Six of these hold the inside cover of a wall safe's door, which weighs a little over 2 kg with its fittings and comes off for service; that makes 12,000 a year. Each stands in a seat 12.1 mm wide and 3 deep in the mild steel door, and carries the cover's 1.52 mm sheet, through a 9.5 mm hole, with the sheet's underside 41 mm above the door. An M8 locking nut, 9.2 mm high, clamps the sheet, and its friction must not turn the piece.

At 12,000 a year cold heading pays, and C10C both heads and welds well. The body is 12 mm thick and stands 41 mm above the door. Its shoulder carries the sheet, so the nut clamps against steel and can't pull the cover in.

The foot goes 3 mm into the seat, with a 0.5 mm chamfer to find it. The seat sets place and height, and a 3 mm fillet round the foot only holds the stud, also against the nut's friction.

Above the shoulder stand 12 mm of M8. Sheet and nut take 10.7, so the end shows about 1.3 mm beyond the nut and its locking ring is fully engaged. A groove 6.4 mm wide and 2 long at the shoulder lets the thread run out, most of it within the sheet. The thread is kept free of paint.

CAD program (CadQuery, mm):

```python
"""Cover stud."""

import cadquery as cq

THIN = 1.52
COVER_D = 42.5
COVER_IN = COVER_D - THIN
STUD_D = 12
STUD_M = 8
STUD_THREAD = 12
STUD_RELIEF = (6.4, 2)
SEAT_L = 3


def turned(profile):
    """A piece of revolution about z, from its (diameter, z) corners."""
    return (
        cq.Workplane("XZ")
        .polyline([(d / 2, z) for d, z in profile])
        .close()
        .revolve(360, (0, 0), (0, 1))
    )


end, (neck, relief) = COVER_IN + STUD_THREAD, STUD_RELIEF

result = turned([
    (0, -SEAT_L),
    (STUD_D - 1, -SEAT_L),
    (STUD_D, 0.5 - SEAT_L),
    (STUD_D, COVER_IN),
    (neck, COVER_IN),
    (neck, COVER_IN + relief),
    (STUD_M, COVER_IN + relief),
    (STUD_M, end - 0.8),
    (STUD_M - 1.6, end),
    (0, end),
])
```
